A robot's lower arm is a closed aluminium box with four round windows in one side, through which its cables are reached. This part covers them and is where the cables pass in and out. 400 a year.

Datum: the middle of the seat, y along the arm. The seat is flat, 140 × 300 mm, with eight M4 threads at x = ±59 and y = ±44 and ±132. Windows of 72 mm lie at y = ±95. A harness of up to 26 mm passes through each, in a rubber grommet whose groove is 38 mm across and 2 mm wide. At (−30, −10) is a 40 mm window for a user socket with an M24 body, and at (30, −10) one of 26 mm for an air fitting with an M12 body. Both are held by nuts from behind.

The harness tugs at the grommets with every move, and people plug in by hand. The arm's strength does not depend on this part.

Since the box beneath carries the twist, the cover only has to hold two grommets, a socket and a fitting. Flat DC01 sheet of 2 mm fills the grommets' grooves, and eight screws at 88 mm pitch along the sides keep it from drumming or lifting when the harness pulls.

The blank is 136 × 296 mm with 12 mm corners, so 2 mm of the seat shows all round and no edge overhangs. The holes are 38 mm for the grommets, 24.4 for the socket and 12.4 for the fitting, each over the middle of its window so that the nuts have room behind. The screw holes are 4.5 mm.

Laser cutting makes the outline and the holes in one go and needs no tool. This is the side that people reach for when they plug in a line, so the outer edge gets a milled 0.5 mm chamfer. Then it is powder coated.

CAD program (CadQuery, mm):

```python
"""Arm cover."""

import cadquery as cq

CLEARANCE = {3: 3.4, 4: 4.5, 5: 5.5, 6: 6.6, 8: 9, 10: 11, 12: 13.5, 14: 15.5, 16: 18}
EDGE = 0.5

COVER_T = 2
HATCH_W = 136
HATCH_L = 296
GROMMET_Y = 95
GROMMET_HOLE = 38
ARM_SOCKET, ARM_AIR, SOCKET_HOLE, AIR_HOLE = (-30, -10), (30, -10), 24.4, 12.4
HATCH_BOLTS = [(x, y) for x in (-59, 59) for y in (-132, -44, 44, 132)]

cover = (
    cq.Workplane("XY")
    .box(HATCH_W, HATCH_L, COVER_T, centered=(True, True, False))
    .edges("|Z")
    .fillet(12)
    .faces(">Z")
    .edges()
    .chamfer(EDGE)
)

cover = (
    cover.faces(">Z")
    .workplane(origin=(0, 0, COVER_T))
    .pushPoints([(0, GROMMET_Y), (0, -GROMMET_Y)])
    .hole(GROMMET_HOLE)
    .pushPoints([ARM_SOCKET])
    .hole(SOCKET_HOLE)
    .pushPoints([ARM_AIR])
    .hole(AIR_HOLE)
    .pushPoints(HATCH_BOLTS)
    .hole(CLEARANCE[4])
)

result = cover
```
